- Belly and walls of a small rover's body. A separate 8 mm plate on its floor carries the driving loads; the tub holds the equipment and keeps sand off.
- Datum: middle of the rockers' axis; x forward, y left, z up.
- Two 32 mm shafts leave sideways along y. The rockers turn beyond y = ±157.
- Floor plate underside at z = -50, M3 from below at (±27, ±68), (±27, ±142), (±18, ±15), (62, ±15), and four on a 66 mm circle round (135, 0), at 45° to x.
- Removable covers: top at z = 77 behind x = -52, at z = 11 ahead of x = 32, sloping between.
- Two PC/104 stacks with corners at (-176, -133) and (-176, 37).
- Battery 130 × 68, changed from below, centred on (-122, 0). Its hatch takes four M3 at (-194, ±26) and (-50, ±26), its strap two at (-197, 0) and (-47, 0).
- Nose at x = 189: 50 mm fan at y = -116, z = -20; camera bar, four M3 at y = ±33, z = -26 and -37, with its leads at y = ±60, z = -36.
- The arm's cables cross the nose in a gap 92 mm wide, over a ledge with its top at z = -11. Their clamp takes an M4 at (197, 14).
- Rear wall at x = -213: 16 mm stop button at y = 0, z = 58; 19 × 13 mm snap-in switch at y = 0, z = 5; 8 mm charging jack at y = 28, z = 5.
- Up to four leads a leg, with 8 mm plugs. Two bodies a year.

Because the floor plate takes the loads, the tub can be thin: one blank of 1 mm 5052, which folds to a 1 mm radius without cracking. At two a year, laser and press brake need no tooling of their own.

The belly, both ends and both sides are one piece. The tabs fold first, then the ends, then the sides, because a standing side wall would block the other bends. The tabs are 14 mm deep and turn in at the two cover heights. They take clinch nuts, since 1 mm of aluminium holds no thread.

It is 300 wide, so the walls stay 7 mm inside the turning rockers. Each shaft passes a 40 mm hole with 4 mm to spare all round. The leads get 14 mm holes, which their plugs pass before split grommets close them.

The battery comes up through an opening 1 mm larger all round. Slots in the nose opposite the fan, and in the rear wall, let the air through.

CAD program (FreeCAD, mm):

```python
"""Tub. Belly and walls."""

import FreeCAD as App
import Part
from FreeCAD import Vector
from math import acos, atan2, cos, degrees, hypot, radians, sin, tan

CLEAR = {2: 2.4, 2.5: 2.9, 3: 3.4, 4: 4.5, 5: 5.5}
B6706 = {"bore": 30, "outside": 37, "width": 4, "land": 32.6}
CLINCH = {3: (4.2, 6.3, 1.5), 4: (5.4, 7.9, 2)}  # hole, and the body's diameter and height
INNER_BLOCK_AT = 64
OUTER_BLOCK_AT = 138
BLOCK_T = 8
BLOCK_SCREW = 27
MIDDLE_BLOCK_AT = 11
MIDDLE_SCREW = 18
HALF_W, TAIL, NOSE, BELLY, DECK, HUMP, HUMP_FRONT, SLOPE = 150, -213, 189, -51, 11, 77, -52, 38
SLOPE_FOOT = HUMP_FRONT + (HUMP - DECK) / tan(radians(SLOPE))
TUB_T, COVER_T, BEND_R, TAB_W = 1, 0.8, 1, 14
FLOOR = BELLY + TUB_T
WELL_W = 92
LID_FRONT = -68
DECK_BACK = 52
SCREW_IN = 10  # from the walls
HUMP_SCREWS = [(x, s * (HALF_W - SCREW_IN), HUMP) for x in (-192, LID_FRONT - 7) for s in (1, -1)] + [(TAIL + SCREW_IN, 0, HUMP)]
COVER_SCREWS = [(x, s * (HALF_W - SCREW_IN), z) for x, z in ((LID_FRONT + 6, HUMP), (DECK_BACK - 6, DECK)) for s in (1, -1)]
PLATE_SCREWS = [(DECK_BACK + 7, HALF_W - SCREW_IN), (160, HALF_W - SCREW_IN), (NOSE - SCREW_IN, 60)]
DECK_SCREWS = [(x, s * y, DECK) for x, y in PLATE_SCREWS for s in (1, -1)]
TOP_SCREWS = HUMP_SCREWS + COVER_SCREWS + DECK_SCREWS
SILL, SILL_W, SILL_CLAMP = -11, 60, (NOSE + 8, 14)  # the ledge over the camera bar, and the screw of the arm cables' clamp on it
BAR_Z = -42
STEREO_BASE = 120
CAMERA_LEAD = 6
BAR_SCREWS = [(s * 33, z) for s in (1, -1) for z in (-26, -37)]
FAN_Y = -116
FAN_Z = -20
FAN = 50
FAN_HOLES = 40
VENT_Y, VENT_L, VENT_W, VENT_ROWS = 116, 36, 2.5, range(-30, -4, 5)  # slots in the nose, opposite the fan
GROMMET_X = 62
GROMMET_Z = -12
GROMMET_HOLE = 14
STOP_AT, SWITCH_AT, JACK_AT = (0, 58), (0, 5), (28, 5)  # y and z on the rear wall
BOARD_HOLES = [(5.08, 5.08), (85.09, 5.08), (8.89, 90.81), (82.55, 90.81)]  # PC/104
COMPUTER_AT, DRIVERS_AT = (-176, -133), (-176, 37)
PACK_L = 130
PACK_W = 68
PACK_X = -122
STRAP_SCREW = PACK_L / 2 + 10
HATCH_SCREW = (72, 26)
IMU_X, IMU_HOLES = 62, 30
TURRET_X = 135
PEDESTAL_CIRCLE = 66
X, Y, Z = Vector(1, 0, 0), Vector(0, 1, 0), Vector(0, 0, 1)
XY = App.Placement()
YZ = App.Placement(Vector(0, 0, 0), App.Rotation(Vector(1, 1, 1), 120))  # x along Y, y along Z

sheet = []
openings = []


def polar(r, angle, centre=(0, 0)):
    return centre[0] + r * cos(radians(angle)), centre[1] + r * sin(radians(angle))


def outline(*corners):
    """A face with lines and arcs round corners: (a, b) or (a, b, radius)."""
    turns = []
    for before, corner, after in zip(corners[-1:] + corners[:-1], corners, corners[1:] + corners[:1]):
        p = Vector(corner[0], corner[1], 0)
        if len(corner) < 3 or corner[2] == 0:
            turns.append((p, None, p))
            continue
        radius = corner[2]
        u = (Vector(before[0], before[1], 0) - p).normalize()
        v = (Vector(after[0], after[1], 0) - p).normalize()
        half = acos(u.dot(v)) / 2
        back = radius / tan(half)
        middle = p + (u + v).normalize() * (radius / sin(half) - radius)
        turns.append((p + u * back, middle, p + v * back))
    edges = []
    for turn, following in zip(turns, turns[1:] + turns[:1]):
        start, middle, end = turn
        if middle is not None:
            edges.append(Part.Arc(start, middle, end).toShape())
        if (following[0] - end).Length > 1e-6:
            edges.append(Part.makeLine(end, following[0]))
    return Part.Face(Part.Wire(edges))


def oblong(x0, y0, x1, y1, radius=0):
    return outline((x0, y0, radius), (x1, y0, radius), (x1, y1, radius), (x0, y1, radius))


def slab(face, z0, z1, plane=XY):
    """Extrudes a sketch between two heights over a plane."""
    solid = face.translated(Vector(0, 0, z0)).extrude(Vector(0, 0, z1 - z0))
    return solid.transformed(plane.toMatrix())


def pocket(face, z0, z1, plane=XY):
    openings.append(slab(face, z0, z1, plane))


def fold(plane, a, b, angle, t):
    """Bends a sheet along its edge a to b, up or down, and gives the plane of the flange, which lies to the left."""
    start = plane * App.Placement(Vector(a[0], a[1], 0), App.Rotation(Z, degrees(atan2(b[1] - a[1], b[0] - a[0]))))
    centre = Vector(0, 0, t + BEND_R if angle > 0 else -BEND_R)
    length = hypot(b[0] - a[0], b[1] - a[1])
    edge = Part.Face(Part.makePolygon([Vector(0, 0, 0), Vector(length, 0, 0), Vector(length, 0, t), Vector(0, 0, t), Vector(0, 0, 0)]))
    bend = edge.revolve(centre, X if angle > 0 else X * -1, abs(angle))
    sheet.append(bend.transformed(start.toMatrix()))
    return start * App.Placement(Vector(0, 0, 0), App.Rotation(X, angle), centre)


def flange(plane, face, t):
    sheet.append(slab(face, 0, t, plane))


def drilled(places, d, depth, way=Z):
    """Through holes, from places on the face that looks along way."""
    for place in places:
        openings.append(Part.makeCylinder(d / 2, depth, Vector(*place), way * -1))


BLOCK_SCREWS = [(a * BLOCK_SCREW, b * (y + BLOCK_T / 2)) for y in (INNER_BLOCK_AT, OUTER_BLOCK_AT) for b in (1, -1) for a in (1, -1)]
PEDESTAL_SCREWS = [polar(PEDESTAL_CIRCLE / 2, 45 + 90 * k, (TURRET_X, 0)) for k in range(4)]
IMU_SCREWS = [(IMU_X, s * IMU_HOLES / 2) for s in (1, -1)]
MIDDLE_SCREWS = [(a * MIDDLE_SCREW, b * (MIDDLE_BLOCK_AT + BLOCK_T / 2)) for a in (1, -1) for b in (1, -1)]
TEE_SCREWS = BLOCK_SCREWS + MIDDLE_SCREWS + PEDESTAL_SCREWS + IMU_SCREWS
HATCH_SCREWS = [(a * HATCH_SCREW[0], b * HATCH_SCREW[1]) for a in (1, -1) for b in (1, -1)]
STACK_SCREWS = [(x + a, y + b) for x, y in (COMPUTER_AT, DRIVERS_AT) for a, b in BOARD_HOLES]
STRAP_SCREWS = [(PACK_X + s * STRAP_SCREW, 0) for s in (1, -1)]
FAN_SCREWS = [(FAN_Y + a * FAN_HOLES / 2, FAN_Z + b * FAN_HOLES / 2) for a in (1, -1) for b in (1, -1)]


def tab(wall, a, b, height):
    """Folded in from the top of a wall, for the cover's screws."""
    a, b = sorted((a, b))
    flange(fold(wall, (a, height), (b, height), 90, TUB_T), outline((0, 0), (b - a, 0), (b - a, TAB_W, 2), (0, TAB_W, 2)), TUB_T)


def slope(z):
    return HUMP_FRONT + (HUMP - z0 - z) / tan(radians(SLOPE)) - 1.8


back = TUB_T + BEND_R
x0, x1, y, z0 = TAIL + back, NOSE - back, HALF_W - back, BELLY + back
high, low = HUMP - COVER_T - z0, DECK - COVER_T - z0

belly = App.Placement(Vector(0, 0, BELLY), App.Rotation())
flange(belly, oblong(x0, -y, x1, y), TUB_T)
wall = fold(belly, (x0, -y), (x0, y), 90, TUB_T)
flange(wall, oblong(0, 0, 2 * y, high - back), TUB_T)
tab(wall, y - 8, y + 8, high - back)

wall, well = fold(belly, (x1, y), (x1, -y), 90, TUB_T), SILL - back - z0
nose = [
    (0, 0), (2 * y, 0), (2 * y, low - back), (y + WELL_W / 2, low - back),
    (y + WELL_W / 2, well, 3), (y - WELL_W / 2, well, 3), (y - WELL_W / 2, low - back), (0, low - back),
]
flange(wall, outline(*nose), TUB_T)
flange(fold(wall, (y - SILL_W / 2, well), (y + SILL_W / 2, well), -90, TUB_T), outline((0, 0), (SILL_W, 0), (SILL_W, TAB_W, 4), (0, TAB_W, 4)), TUB_T)
drilled([(*SILL_CLAMP, SILL)], CLINCH[4][0], TUB_T)
for s in (1, -1):
    tab(wall, y + s * 50, y + s * 70, low - back)

side = [(x0, 0), (x1, 0), (x1, 2), (NOSE, 2), (NOSE, low - back), (slope(low - back), low - back), (slope(high - back), high - back), (TAIL, high - back), (TAIL, 2), (x0, 2)]
for s, start, end in ((1, x0, x1), (-1, x1, x0)):
    wall = fold(belly, (start, s * y), (end, s * y), 90, TUB_T)
    flange(wall, outline(*[(s * (x - start), h) for x, h in side]), TUB_T)
    for a, b, h in ((TAIL + 6, HUMP_FRONT - 4, high), (SLOPE_FOOT + 7, NOSE - 6, low)):
        tab(wall, s * (a - start), s * (b - start), h - back)
    drilled([(0, s * HALF_W, 0)], B6706["outside"] + 3, TUB_T, Y * s)
    drilled([(k * GROMMET_X, s * HALF_W, GROMMET_Z) for k in (1, -1)], GROMMET_HOLE, TUB_T, Y * s)

drilled([(x, y, z - COVER_T) for x, y, z in TOP_SCREWS], CLINCH[3][0], TUB_T)
drilled([(*c, FLOOR) for c in TEE_SCREWS + STACK_SCREWS + STRAP_SCREWS], CLEAR[3], TUB_T)
pocket(oblong(PACK_X - PACK_L / 2 - 1, -PACK_W / 2 - 1, PACK_X + PACK_L / 2 + 1, PACK_W / 2 + 1, 1), BELLY, FLOOR)  # the battery's hatch
drilled([(PACK_X + a, b, FLOOR) for a, b in HATCH_SCREWS], CLINCH[3][0], TUB_T)
for z in VENT_ROWS:
    pocket(oblong(VENT_Y - VENT_L / 2, z - VENT_W / 2, VENT_Y + VENT_L / 2, z + VENT_W / 2, VENT_W / 2), NOSE - TUB_T, NOSE, YZ)
drilled([(NOSE, *c) for c in BAR_SCREWS + FAN_SCREWS], CLEAR[3], TUB_T, X)
drilled([(NOSE, FAN_Y, FAN_Z)], FAN - 3, TUB_T, X)
drilled([(NOSE, s * STEREO_BASE / 2, BAR_Z + CAMERA_LEAD) for s in (1, -1)], GROMMET_HOLE, TUB_T, X)
drilled([(TAIL, *STOP_AT)], 16, TUB_T, X * -1)
drilled([(TAIL, *JACK_AT)], 8, TUB_T, X * -1)
rear = [oblong(SWITCH_AT[0] - 9.5, SWITCH_AT[1] - 6.35, SWITCH_AT[0] + 9.5, SWITCH_AT[1] + 6.35)]
rear += [oblong(c - 2, -20, c + 2, 40, 2) for s in (1, -1) for c in range(s * 70, s * 130, s * 10)]  # the fan's outlets
for opening in rear:
    pocket(opening, TAIL, TAIL + TUB_T, YZ)

tub = sheet[0].multiFuse(sheet[1:]).removeSplitter()
result = tub.cut(openings).removeSplitter()
Part.show(result)
```
